- Carries a load deck above a robot's chassis plate; six share the work.
- Stands on a 2 mm steel plate. Measured from its foot, the plastic ledge above begins at 100.5 mm.
- Fixed from below by an M3 screw that enters 8 mm, and from above by an M3 screw that enters up to 10 mm.
- At two of the six places a shell wall passes 6.9 mm from the post's axis.
- Load: up to 100 N straight down, since a load may stand almost over one post, and a sixth of 100 N sideways.
- Dry, indoors.
- 1,200 a year.

Length and both threads are given, so only the diameter is open. At 10 mm the post clears the nearby wall by 1.9 mm; 12 mm would leave 0.9 mm. The sideways share of 17 N on a 100.5 mm lever gives 17 MPa in a 98 mm³ section, so aluminium is ample.

The stock is bright 6061 bar, and the outside stays as drawn. Each end is faced, chamfered 0.5 mm, drilled 14 mm deep and tapped M3 for 11 mm, 1 mm more than the longest screw enters. Both ends are alike, so it can't be fitted upside down. After the chamfer a face 9 mm across bears on the plastic, at about 1.8 MPa under 100 N.

The model, in CadQuery:

```python
"""Post."""

from math import radians, tan
import cadquery as cq

PITCH = {2.5: 0.45, 3: 0.5, 4: 0.7}
DRILL_POINT = 118
BODY_TOP = 170
LEDGE_T = 3
DECK_T = 3
DECK_PROUD = 1.5
DECK_TOP = BODY_TOP + DECK_PROUD
DECK_Z = DECK_TOP - DECK_T
MID_Z = 63
MID_T = 2
MID_TOP = MID_Z + MID_T
POST_D, POST_THREAD_L, POST_DRILL_L, POST_EDGE = 10, 11, 14, 0.5
POST_L = DECK_Z - LEDGE_T - MID_TOP


def tapped_hole(d, thread, drilled):
    """A blind tapped hole down from z = 0, with the drill's point."""
    core = (d - PITCH[d]) / 2
    return (
        cq.Workplane("XZ")
        .polyline([
            (0, 0),
            (0, -drilled - core / tan(radians(DRILL_POINT / 2))),
            (core, -drilled),
            (core, -thread),
            (d / 2, -thread),
            (d / 2, 0),
        ])
        .close()
        .revolve(360, (0, 0), (0, 1))
    )


hole = tapped_hole(3, POST_THREAD_L, POST_DRILL_L)

result = (
    cq.Workplane("XY")
    .circle(POST_D / 2)
    .extrude(POST_L)
    .edges("%CIRCLE")
    .chamfer(POST_EDGE)
    .cut(hole.translate((0, 0, POST_L)))
    .cut(hole.rotate((0, 0, 0), (1, 0, 0), 180))
)
```
